- Carries the motor, and the inner ends of all gear axes, in a pool cleaner's drive.
- Origin: the output shaft's axis.
- Output bearing at (0, 0): 16 mm outside, with an 18 mm flange that lies on the gear side. Up to 230 N radially.
- Motor at (0, -40): 17 mm pilot 2 mm high, four M3 threads on a 32 mm circle at 25, 115, 205 and 295 degrees. Mass 375 g.
- Bush, 7.02 mm, at (-14.10, -34.87), and a spindle end, 4.02 mm, at (4.35, -27.66). Both must stay put.
- Four spacers at (±25, 19) and (±25, -57), with spigots 6 mm across and 2.2 long.
- Guide ribs in the housing leave an opening 64.4 wide and 90.4 high, centred on (0, -19).
- 10,000 plates a year, in a dry housing.

Motor pinion and wheels mesh properly only if this plate puts their axes in the right places. It is stamped from galvanised steel, and its seats are then bored and reamed together in a single set-up.

The outline is a plain 64 x 90 mm rectangle with 7 mm corners, which slides between the ribs with 0.2 mm on each side. A thickness of 2.5 mm takes the motor's 2 mm pilot and the 2.2 mm spigots without either standing through.

The bush and the spindle are each 0.02 mm larger than their seats, so they press in and stay. The ball bearing slips into its 16 mm seat, and its flange stops it against the gear side. The motor is centred by its pilot, so its four screw holes are a free 3.4 mm.

Lead-ins are cut on the side each part comes from: the motor's at the back, all others at the gear side.

CAD program (build123d, mm):

```python
"""Rear plate. The output shaft's axis is at (0, 16) here, so every y is 16 more than in the brief; the motor's side is at z = 0, the gear side at z = 2.5."""

from math import acos, atan2, cos, degrees, hypot, radians, sin
from build123d import *

UP = (Align.CENTER, Align.CENTER, Align.MIN)


def polar(radius, angle, centre=(0, 0)):
    return (centre[0] + radius * cos(radians(angle)), centre[1] + radius * sin(radians(angle)))


def bearing_of(a, b):
    return degrees(atan2(b[1] - a[1], b[0] - a[0]))


def about(centre, points):
    return [(centre[0] + x, centre[1] + y) for x, y in points]


OUTPUT = (0, 16)
STAGE_1, STAGE_2, STAGE_3 = (12, 48, 0.5, 0.4), (12, 54, 0.6, 0.4), (14, 56, 0.8, 0.3)
CENTRES = [(z1 + z2) * m / 2 for z1, z2, m, _ in (STAGE_1, STAGE_2, STAGE_3)]
MOTOR, FIRST_BEARING = (0, -24), 160
FIRST = polar(CENTRES[0], FIRST_BEARING, MOTOR)
SPAN = hypot(FIRST[0] - OUTPUT[0], FIRST[1] - OUTPUT[1])
SECOND = polar(CENTRES[2], bearing_of(OUTPUT, FIRST) + degrees(acos((CENTRES[2] ** 2 + SPAN ** 2 - CENTRES[1] ** 2) / (2 * CENTRES[2] * SPAN))), OUTPUT)
FLANGE_BUSH_D = 7
PLATE_T = 2.5
PLATE_X = 32
PLATE_Y = (-48, 42)
PLATE_R = 7
SPACERS = [(sx * (PLATE_X - PLATE_R), y) for sx in (1, -1) for y in (PLATE_Y[0] + PLATE_R, PLATE_Y[1] - PLATE_R)]
SPACER_SPIGOT_D = 6
M3_CLEAR = 3.4
SPINDLE_END_D = 4
BEARING_D = 16
MOTOR_PILOT_D = 17
MOTOR_PCD = 32
MOTOR_SCREWS = [polar(MOTOR_PCD / 2, FIRST_BEARING + 45 + 90 * k) for k in range(4)]
SEAT_LEAD_IN, SPIGOT_LEAD_IN = 0.3, 0.5  # the larger one clears the R0.4 at the foot of a turned spigot
COMMON_SEATS = [(FIRST, FLANGE_BUSH_D), (SECOND, SPINDLE_END_D)] + [(at, SPACER_SPIGOT_D) for at in SPACERS]
REAR_SEATS = [(MOTOR, MOTOR_PILOT_D, 0, SPIGOT_LEAD_IN)] + [(*seat, PLATE_T, SEAT_LEAD_IN) for seat in [(OUTPUT, BEARING_D)] + COMMON_SEATS]
REAR_HOLES = [(at, M3_CLEAR) for at in about(MOTOR, MOTOR_SCREWS)]
REAR_CORNERS = [(PLATE_X, y, PLATE_R) for y in PLATE_Y]


def all_corners(half):
    return half + [(-x, y, r) for x, y, r in half[::-1]]


corners = REAR_CORNERS
seats = REAR_SEATS
holes = REAR_HOLES

with BuildPart() as p:
    with BuildSketch() as s:
        Polygon(*[(x, y) for x, y, _ in all_corners(corners)], align=None)
        for x, y, r in all_corners(corners):
            fillet(s.vertices().sort_by_distance((x, y, 0))[0], r)
        for at, d, *_ in seats + holes:
            with Locations(at):
                Circle(d / 2, mode=Mode.SUBTRACT)
    extrude(amount=PLATE_T)
    for at, d, entry, lead_in in seats:
        with Locations(Pos(*at, entry) * Rot(180 if entry else 0, 0, 0)):
            Cone(d / 2 + lead_in, d / 2, lead_in, align=UP, mode=Mode.SUBTRACT)

result = p.part
```
